A drone's arm is a thin aluminium tube, 25 mm outside with a 0.6 mm wall, which lies midway between two flat plates 30 mm apart. It is held at two places 56 mm apart; design what holds it there, as one piece used above and below the tube at both places, 960 a year. Each plate has 3.4 mm holes for M3 bolts 16 mm to each side of the tube's axis, and a 3.2 mm hole on the axis. At the inner place the tube has 3.1 mm holes in line with that one, so that it can be kept from turning. Full thrust, 56 N at 428 mm from the inner place, loads the outer one with 428 N. Tubes may be 0.1 mm under size and must be gripped without being crushed. There is room for 10 mm each way along the tube and 23 mm each way across it.

The tube must be gripped, but a 0.6 mm wall can't take a bolt's full force. So each half stops 0.1 mm short of the tube's middle. A pair closes on itself after 0.2 mm of squeeze, and from there the bolts load metal on metal. A tube 0.1 mm under size still gets 0.1 mm of squeeze.

The half is a block 40 mm wide and 8 mm thick that fills the space from the tube to the plate. On 25 x 8 mm of bore, 428 N is only 2.1 MPa, so the width comes from the bolts: 2.4 mm of metal stands outside each 3.2 mm hole.

A 2.99 mm hole through the crown holds a 3 mm dowel by a light press. A short dowel places the half on its plate; a longer one also enters the tube and stops it turning.

It is milled from 6061 bar, drilled in a jig, tumbled and anodised. One symmetrical shape serves all four positions on an arm.

The model, in CadQuery:

```python
"""Root clamp. Half a clamp, lying flat: the tube's axis is z, and the bolts run along y."""

import cadquery as cq

RING_PRESS = 0.01
ARM_D = 25
FRAME_GAP = 30
ROOT_BOLT_V = 16
ROOT_W = 40
CLAMP_T, CLAMP_GAP, CLAMP_HOLE = 8, 0.1, 3.2  # the halves close on each other when they have squeezed the tube by 0.2, so they can't crush it
DOWEL_D = 3
DOWEL_SEAT_D = DOWEL_D - RING_PRESS

tube = cq.Workplane("XY").circle(ARM_D / 2).extrude(CLAMP_T, both=True)

clamp = (
    cq.Workplane("XY")
    .center(0, (FRAME_GAP / 2 + CLAMP_GAP) / 2)
    .rect(ROOT_W, FRAME_GAP / 2 - CLAMP_GAP)
    .extrude(CLAMP_T / 2, both=True)
    .cut(tube)
    .copyWorkplane(cq.Workplane("XZ"))
    .pushPoints([(ROOT_BOLT_V, 0), (-ROOT_BOLT_V, 0)])
    .hole(CLAMP_HOLE)
    .pushPoints([(0, 0)])
    .hole(DOWEL_SEAT_D)
)

result = clamp
```
